This is the chest of a 208 mm astronaut camera, measured from its vertical pan axis at floor level (x sideways, y back, z up). It meets the rear half at y = 0 and the pelvis at z = 76.4; takes four 2.6 x 9.5 mm tapping screws from behind, at x = ±23, z = 110.5 and x = ±24, z = 81.5, through neighbours that end at y = -17.6; and holds half of a 52 mm neck plate (foot at z = 119.6, ears out to x = ±28.2), a 28 x 5 mm loudspeaker centred at z = 96.6, and half of each shoulder pivot at z = 109: 12 mm shaft, 15 mm flange from x = ±31.8 to ±33.6 with a lug that sweeps to radius 10.6, and 9 mm spigot inward to ±28.5 with a 9 x 1.5 mm O-ring that must grip. The arms swing beyond x = ±37.1, the neck plate passes on 50 N down and a 1 N m twist, and 50,000 are needed a year.

The visible chest must also locate the head, arms and speaker, so one moulding does it all. I choose white ABS with a 2 mm wall and a fine matt face.

- The whole inside opens towards the parting at y = 0. Neck opening and shoulder bores are half rounds there, and screw bosses and speaker ring point the same way.
- The 5.2 mm bosses start at y = -17.6. Their pilot holes stop at the inside of the wall, so the chest stays unbroken.
- The O-ring's seat is 11.4 mm across, which leaves 1.2 mm for a 1.5 mm cord: a squeeze of 20 %. Four thin ribs form the seat, because a solid block would leave a sink mark on the chest.
- The speaker ring's 28.3 mm bore runs on to the wall, which leaves the ring 1.2 mm thick there, and eight ribs 1 mm thick inside it carry the loudspeaker's rim. A solid ledge under the rim would make the ring 2.6 mm thick on a 2 mm wall, and the chest would show a sink mark. Glue all round the rim closes its 0.15 mm gap to the bore, so that no sound leaks past.
- The other ribs and the bosses' walls reach 1.6 to 1.8 mm at the wall, where 1.2 mm is usual, so the mould gives the face a matt texture about 0.02 mm deep, which hides shallow marks; gloss would show them. The flanks' draft of 1.5° lets the texture leave the mould; the flat top and bottom have only 0.6° and stay plain.
- Shelves at x = ±28.2 carry the neck plate's ears.
- A lip 1.2 mm high lines up the rear half below z = 97.
- Three slots, 1.2 mm wide and 15, 21 and 15 mm long, let the sound out.

A bib-shaped groove and a sunk badge mark the suit.

The part in build123d (millimetres):

```python
"""Torso front."""

import functools
import math
from bisect import bisect
from itertools import accumulate
from build123d import *

WALL, RIB, LIP = 2.0, 1.2, 1.2
DRAFT, SKIN_DRAFT = 0.6, 1.5
PLAY = 0.15
RELIEF, GROOVE_R, PAD_FLANK = 0.5, 0.8, 40  # of grooves and pads in the suit
TORSO_TOP = 123.8
BELT_Z = 76.4
PELVIS_Z = 62
CHEST_N, BACK_N = 3.1, 2.9
TORSO_ROWS = [(72, 36.9, 33.3, 28.6), (82, 37, 34.3, 29), (96, 37, 35, 29.2), (106, 36.6, 34.3, 29.2), (115, 35.9, 32.4, 29.2), (120.8, 35.1, 30.7, 29.1),
              (122.6, 34.5, 29.8, 28.7), (123.5, 33.6, 28.8, 28), (TORSO_TOP, 32.4, 27.8, 27.2)]
BIB_EDGE = [(14.5, 122.4), (14.1, 117), (12.5, 111.4), (9.3, 107.2), (4.8, 105.9), (0, 105.7)]  # x, z
BADGE, BADGE_Z = (15, 2.2), 111.4
SLOT_Z, SLOT_PITCH, SLOT_W, SLOT_LENGTHS = 96.6, 4, 1.2, (15, 21, 15)
SHOULDER_Z = 109
NECK_PLATE_D = 52
PIVOT_D = 12
BIG = (2.6, 2.1, 2.9, 5.2, 5.4)
SEAT_T = 1.8
PLATE_FOOT = 119.6
PEG_END = 28.5
PEG_SPIGOT = 9
PEG_FLANGE_T = 1.8
RIB_X = 29.8
PAD_X = 33.6
PEG_FLOAT = 0.2
RING_SEAT = 11.4
SEAT_RIBS, SEAT_RIB, SEAT_RIB_PITCH = 4, (2.4, 1.1), 3.2  # the seat is a comb, so that the chest doesn't sink
SHELF_X, SHELF_W = 28.2, 2.5
LUG_R = 10.6
SPEAKER_D = 28
SPEAKER_Y = -29.6
SPEAKER_RIBS, SPEAKER_RIB = 8, (1.7, 1)  # under the loudspeaker's rim, so that the ring is thin at the wall
TORSO_SCREW_AT, TORSO_MEET, TAB_T, TORSO_LIP_Z = [(23, 110.5), (24, 81.5)], -16, 1.6, 97
tan = lambda degrees: math.tan(math.radians(degrees))
polar = lambda r, degrees: (r * math.cos(math.radians(degrees)), r * math.sin(math.radians(degrees)))
both_sides = lambda half: [*half, *((-u, v) for u, v in reversed(half) if u)]
seat = lambda x, y, z, way: Plane((x, y, z), z_dir=way)
X, Y, Z = Vector(1, 0, 0), Vector(0, 1, 0), Vector(0, 0, 1)
SPEAKER = Plane((0, SPEAKER_Y, SLOT_Z), x_dir=Z, z_dir=-Y)
on = lambda plane, x, y, z=0, way=1: Plane(plane.from_local_coords((x, y, z)), x_dir=plane.x_dir, z_dir=plane.z_dir * way)
SIDES = (1, -1)
TORSO_SCREWS = [seat(s * x, TORSO_MEET + SEAT_T, z, Y) for x, z in TORSO_SCREW_AT for s in SIDES]
FLANGE_X, SHOULDER = PAD_X - PEG_FLANGE_T, Plane.YZ.shift_origin((0, 0, SHOULDER_Z))


def cone(at, d, z0, z1, grow=0):
    start, length = on(at, 0, 0, z0, 1 if z1 > z0 else -1), abs(z1 - z0)
    return Solid.make_cone(d / 2, d / 2 + grow * length * tan(DRAFT), length, start) if grow else Solid.make_cylinder(d / 2, length, start)


def bar(at, w, h, z0, z1, grow=0):
    more = grow * abs(z1 - z0) * tan(DRAFT)
    wedge = Solid.make_wedge(w, abs(z1 - z0), h, -more, -more, w + more, h + more)
    return on(at, 0, 0, z0, 1 if z1 > z0 else -1) * (Rot(90, 0, 0) * Pos(-w / 2, 0, -h / 2) * wedge)


def lead_in(at, d, z=0, way=-1, size=0.3):
    """The chamfer at the mouth of a bore that runs that way from z."""
    return Solid.make_cone(d / 2 + size + 0.1, d / 2 - 0.1, size + 0.2, on(at, 0, 0, z - 0.1 * way, way))


def pilot(at, screw, z, depth):
    return [cone(at, screw[1], z + 0.5, z - depth, -1), lead_in(at, screw[1], z)]


def spot_on(solid, start, way):
    """Where a ray meets a skin, as a plane that faces out."""
    point, normal = min(solid.find_intersection_points(Axis(start, way)), key=lambda hit: (hit[0] - Vector(start)).length)
    return Plane(point, x_dir=(X - normal * normal.X).normalized(), z_dir=normal)


def groove(spots, run_out):
    """A round groove through spots on a skin, run out straight at both ends."""
    points = [spot.origin + spot.z_dir * (GROOVE_R - RELIEF) for spot in spots]
    ends = [end + (end - inner).normalized() * run_out for end, inner in (points[:2], points[:-3:-1])]
    points, normals, sections = [ends[0], *points, ends[1]], [spot.z_dir for spot in (spots[0], *spots, spots[-1])], []
    for k, (point, normal) in enumerate(zip(points, normals)):
        way = (points[min(k + 1, len(points) - 1)] - points[max(k - 1, 0)]).normalized()
        across = way.cross(normal).normalized()
        up = across.cross(way)
        hollow = Edge.make_spline([point + up * (-GROOVE_R * c) + across * (GROOVE_R * s) for c, s in (polar(1, a) for a in (-110, -55, 0, 55, 110))], parameters=list(range(5)))
        sections.append(Wire([hollow, Edge.make_line(hollow @ 1, hollow @ 0)]))
    return Solid.make_loft(sections)


def pad(at, w, h, radius, under, over):
    """w by h where it leaves the skin, with sloping flanks."""
    with BuildPart() as solid:
        for z in (-under, over):
            with BuildSketch(at.offset(z)):
                RectangleRounded(w - 2 * z * tan(PAD_FLANK), h - 2 * z * tan(PAD_FLANK), radius - z * tan(PAD_FLANK))
        loft(ruled=True)
    return solid.part


def seam_face(solid, parting):
    """What the parting plane cuts out of a skin."""
    cut = solid.split(parting)
    return min(cut.faces().filter_by(GeomType.PLANE), key=lambda face: abs(parting.to_local_coords(face.center()).Z))


def lip(skin_at, parting):
    return Solid.extrude((seam_face(skin_at(1.05), parting) - seam_face(skin_at(WALL - 0.04), parting)).face(), parting.z_dir * -LIP)


def even(rows, step):
    """Rows at even steps, on curves that pass through the given ones and never overshoot them."""
    steps = [max(math.dist(a[:2], b[:2]), math.dist(a[2:4], b[2:4]), abs(a[4] - b[4]), abs(a[5] - b[5])) for a, b in zip(rows, rows[1:])]
    rates = [[(v - u) / h for u, v in zip(a, b)] for a, b, h in zip(rows, rows[1:], steps)]
    slopes = [rates[0], *([2 * p * q / (p + q) if p * q > 0 else 0 for p, q in zip(a, b)] for a, b in zip(rates, rates[1:])), rates[-1]]
    run, out = [0, *accumulate(steps)], []
    count = round(run[-1] / step)
    for i in range(count + 1):
        k = min(bisect(run, s := run[-1] * i / count), len(steps)) - 1
        t, h = (s - run[k]) / steps[k], steps[k]
        out.append([(1 + 2 * t) * (1 - t) ** 2 * a + t * (1 - t) ** 2 * h * p + t * t * (3 - 2 * t) * b + t * t * (t - 1) * h * q for a, b, p, q in zip(rows[k], rows[k + 1], slopes[k], slopes[k + 1])])
    return out


def rails(rows, k, reach):
    """The ways in which the two ends of the chords run at row k."""
    a, b = rows[max(k - reach, 0)], rows[min(k + reach, len(rows) - 1)]
    return [Vector(b[i] - a[i], b[i + 1] - a[i + 1]).normalized() for i in (0, 2)]


def sunk(rows, depth):
    """The rows of the skin that lies depth under these (over them, if negative)."""
    out = []
    for k, row in enumerate(rows):
        (p, q), a, b = rails(rows, k, 2), rows[max(k - 2, 0)], rows[min(k + 2, len(rows) - 1)]
        run = math.dist((a[0] + a[2], a[1] + a[3]), (b[0] + b[2], b[1] + b[3])) / 2
        highs = [row[i] - depth * run / math.hypot(run, b[i] - a[i]) for i in (4, 5)]
        out.append([row[0] + depth * p.Y, row[1] - depth * p.X, row[2] - depth * q.Y, row[3] + depth * q.X, *highs, *row[6:]])
    return [row for row in out if row[2] - row[0] > 0.6 and min(row[4:6]) > 0.4]


def half_oval(a, b, rise, fullness, leans):
    """From a over the crown to b. Fullness 2 is an ellipse and 6 nearly square; the flanks lean in for draft."""
    middle, half, points = (a + b) / 2, (a - b) / 2, []
    leans = [min(lean * rise.length / half.length, 0.5) for lean in leans]
    for k in range(17):
        u, v = polar(1, k * 180 / 16)
        r = (abs(u) ** fullness[k > 8] + abs(v) ** fullness[k > 8]) ** (-1 / fullness[k > 8])
        points.append(middle + half * (r * u * (1 - leans[k > 8] * r * v)) + rise * (r * v))
    ways = [(rise - half * leans[0]) * (math.pi / 16), (-rise - half * leans[1]) * (math.pi / 16)]
    return Edge.make_spline(points, ways, parameters=list(range(17)), scale=False)


def skin(rows, place, rises, side, depth, step, draft=SKIN_DRAFT):
    """The solid lofted through rows. place puts a chord's end in space and rises are the ways to both sides; side 0 gives the whole, 1 or -1 one half and a little more."""
    rows = even(rows, step)
    rows = even(sunk(rows, depth), step) if depth else rows
    past, wires = abs(side) * (0.4 + 0.2 * depth), []
    for k, row in enumerate(rows):
        a, b = (place(*end) - Vector(rises[side < 0]) * past for end in (row[:2], row[2:4]))
        chord = Vector(row[2] - row[0], row[3] - row[1]).normalized()
        leans = [tan(draft) / max(abs(chord.cross(way).Z), 0.2) for way in rails(rows, k, 1)]
        halves = [half_oval(a, b, Vector(rises[i]) * (row[4 + i] + past), row[6 + 2 * i:8 + 2 * i], leans) for i in (0, 1)]
        wires.append(Wire([halves[side < 0], Edge.make_line(b, a)] if side else halves))
    return Solid.make_loft(wires)


def trunk(rows, side, depth, droop, draft):
    rows = [(-half, z, half, z, back, front, BACK_N, BACK_N, CHEST_N, CHEST_N) for z, half, front, back in rows]
    return skin(rows, lambda x, z: Vector(x, 0, z), ((0, 1, -droop), (0, -1, -droop)), side, depth, 1.4, draft)


@functools.cache
def torso_skin(side, depth=0):
    return trunk(TORSO_ROWS, side, depth, tan(DRAFT), SKIN_DRAFT)


torso_parting = lambda side: Plane((0, 0, 0), x_dir=X, z_dir=Y * side)


def belt_roof(side):
    """The plane in which a torso half meets the pelvis; it rises by the draft."""
    return Plane((0, 0, BELT_Z), x_dir=X, z_dir=(0, -side * tan(DRAFT), 1))


def torso_room(side):
    room = torso_skin(side, WALL).split(Plane((0, 0, TORSO_TOP - WALL), x_dir=X, z_dir=(0, side * tan(DRAFT), 1)), Keep.BOTTOM)
    return [room, *(cone(SHOULDER, 2 * LUG_R + 0.8, s * RIB_X, s * (PAD_X + 0.8)) for s in SIDES)]  # with the sweep of the pegs' lugs


def torso_ribs(side):
    """The shoulders' seats and the shelves for the neck plate."""
    at, ribs = lambda x, z: Plane((x, 0, z), x_dir=X, z_dir=Y * side), []
    for s in SIDES:
        ribs += [bar(at(s * (RIB_X - RIB / 2), SHOULDER_Z + 2.5), RIB, 27, -3, 35, 1), bar(at(s * (PAD_X + PEG_FLOAT + 3), SHOULDER_Z + 2.5), 6, 27, -3, 35, 1)]
        ribs += [bar(at(s * (FLANGE_X - PEG_FLOAT - SEAT_RIB[0] / 2), SHOULDER_Z + (k - (SEAT_RIBS - 1) / 2) * SEAT_RIB_PITCH), *SEAT_RIB, -3, 35, 1) for k in range(SEAT_RIBS)]  # hold the friction ring
        ribs += [bar(at(s * SHELF_X, PLATE_FOOT - RIB / 2 - 0.25), SHELF_W, RIB, -3, 35, 1)]
    return ribs


def torso_openings():
    steps = ((PIVOT_D + 2 * PLAY, PAD_X - 1, 40), (PEG_SPIGOT + 2 * PLAY, PEG_END - 0.4, RIB_X + 1), (RING_SEAT, RIB_X, FLANGE_X + 0.5))
    bores = [cone(SHOULDER, d, s * x0, s * x1) for d, x0, x1 in steps for s in SIDES]
    return [*bores, cone(Plane.XY, NECK_PLATE_D + 0.4, PLATE_FOOT + 0.2, TORSO_TOP + 1)]


def bib_groove():
    return groove([spot_on(torso_skin(-1), (x, -50, z), Y) for x, z in both_sides(BIB_EDGE)], 1.5)


def badge():
    at = spot_on(torso_skin(-1), (0, -50, BADGE_Z), Y)
    return pad(on(at, 0, 0, 0, -1), *BADGE, BADGE[1] / 2 - 0.05, 0.5, RELIEF)


bosses = [at.offset(-SEAT_T - TAB_T) for at in TORSO_SCREWS]
with BuildPart() as front:
    add(torso_skin(-1))  # the mould gives its face a matt texture 0.02 deep, which hides shallow sink marks
    add([bib_groove(), badge()], mode=Mode.SUBTRACT)
    split(bisect_by=torso_parting(-1))
    with BuildPart(mode=Mode.SUBTRACT):
        add(torso_room(-1))
        add(torso_ribs(-1) + [cone(at, BIG[3], 0, -20, 1) - pilot(at, BIG, 0, 21) for at in bosses], mode=Mode.SUBTRACT)
        add(cone(SPEAKER, SPEAKER_D + 0.3 + 2, -1.8, 8, 3) - cone(SPEAKER, SPEAKER_D + 0.36, -3, 9, -1), mode=Mode.SUBTRACT)  # the bore is 0.3 wider than the rim where that lies
        add([bar(Plane(SPEAKER.location * Rot(0, 0, k * 360 / SPEAKER_RIBS) * Pos(SPEAKER_D / 2 - 0.35, 0, 0)), *SPEAKER_RIB, 0, 8, 1) for k in range(SPEAKER_RIBS)], mode=Mode.SUBTRACT)
    add(lip(lambda depth: torso_skin(-1, depth), torso_parting(-1)) & bar(Plane.XY, 80, 20, PELVIS_Z, TORSO_LIP_Z))
    split(bisect_by=belt_roof(-1))
    add(torso_openings(), mode=Mode.SUBTRACT)
    with BuildSketch(Plane.XZ.offset(-SPEAKER_Y + 1)):
        for k, length in enumerate(SLOT_LENGTHS):
            with Locations((0, SLOT_Z + (k - 1) * SLOT_PITCH)):
                SlotOverall(length, SLOT_W)
    extrude(amount=8, mode=Mode.SUBTRACT)

result = front.part
```
